Twelve of these treads, alternating with smaller rollers, form the rim of an omni wheel of 125 mm radius. Each turns about a line tangent to the wheel, 95 mm from its centre, on an acetal core 46.6 mm across and 14 mm long that has a groove 4 mm wide and 1 mm deep round its middle. Beyond 7 mm to each side of the middle, the space within 23 mm of the roller's axis must stay free for the brackets and for the ends of the neighbouring rollers. One roller at a time carries the wheel: 220 N standing, 700 N over a bump, on wet and gritty paving. Yearly need: 2,400.

The tread must roll as part of a 125 mm circle and grip wet ground. TPU is tough and elastic, and it can be injected round the finished core; 2,400 a year justify a mould.

The outside is a barrel, 60 mm across in the middle and following the wheel's circle towards the ends of its 32 mm length. Three V grooves, 1.6 mm wide and 1 mm deep, divide it into four ribs. The end edges are bevelled by 2 mm.

Over the core the tread is 6.7 mm thick. A ridge inside it, 4 mm wide and 1 mm high, fills the core's groove, so the tread cannot creep off sideways.

Past the core both ends are hollow. They widen from 46.6 to 50 mm, which keeps the brackets clear and lets the mould's own cores draw out. The lip at each end is about 2 mm thick.

The part in build123d (millimetres):

```python
"""Large roller."""

from math import sqrt
from build123d import *

wheel_r = 125
big_r = 30
big_half = 16
big_web = 7
big_core = 23.3


def outline(points, r=0):
    """A polygon whose corners are rounded by r, or by a third number of their own."""
    area = sum(a[0] * b[1] - b[0] * a[1] for a, b in zip(points, points[1:] + points[:1]))
    with BuildSketch() as s:
        Polygon(*[p[:2] for p in (points if area > 0 else points[::-1])], align=None)
        for p in points:
            if radius := (p[2] if len(p) > 2 else r):
                fillet(s.vertices().sort_by_distance((*p[:2], 0))[0], radius)
    return s.sketch


def broken(points, edge):
    """A turning profile with a lead-in chamfer on every square outside corner."""
    turn = 1 if sum(a[0] * b[1] - b[0] * a[1] for a, b in zip(points, points[1:] + points[:1])) > 0 else -1
    out = []
    for a, b, c in zip(points[-1:] + points, points, points[1:] + points[:1]):
        u, v = Vector(*b[:2]) - Vector(*a[:2]), Vector(*c[:2]) - Vector(*b[:2])
        if edge and b[0] and len(b) == 2 and abs(u.dot(v)) < 1e-6 and turn * u.cross(v).Z > 0 and min(u.length, v.length) > 2.4 * edge:
            out += [tuple(Vector(*b) - u.normalized() * edge)[:2], tuple(Vector(*b) + v.normalized() * edge)[:2]]
        else:
            out.append(b)
    return out


def turned(points, edge=0.5, mode=Mode.ADD):
    """Revolves (radius, z) points about Z."""
    revolve(Plane.XZ * outline(broken(points, edge)), Axis.Z, mode=mode)


def core_rim(r, half):
    """A roller core's rim, with the groove that keys the tread."""
    return [(r, half), (r, 2), (r - 1, 2)]


r = big_r
half = big_half
ribs = 4
inside = [(25, big_half), *core_rim(big_core, big_web)]

crown = lambda t: sqrt(wheel_r ** 2 - t * t) - (wheel_r - r)
pitch = 2 * half / ribs
tread = [(crown(half) - 2, -half)]
for k in range(ribs):
    t0, t1 = -half + k * pitch + (2 if k == 0 else 0.8), -half + (k + 1) * pitch - (2 if k == ribs - 1 else 0.8)
    tread += [(crown(t0), t0), (crown(t1), t1)] + [(crown(t1) - 1, t1 + 0.8)] * (k < ribs - 1)
with BuildPart() as p:
    turned(tread + [(crown(half) - 2, half)] + inside + [(x, -t) for x, t in inside[::-1]], 0)

result = p.part
```
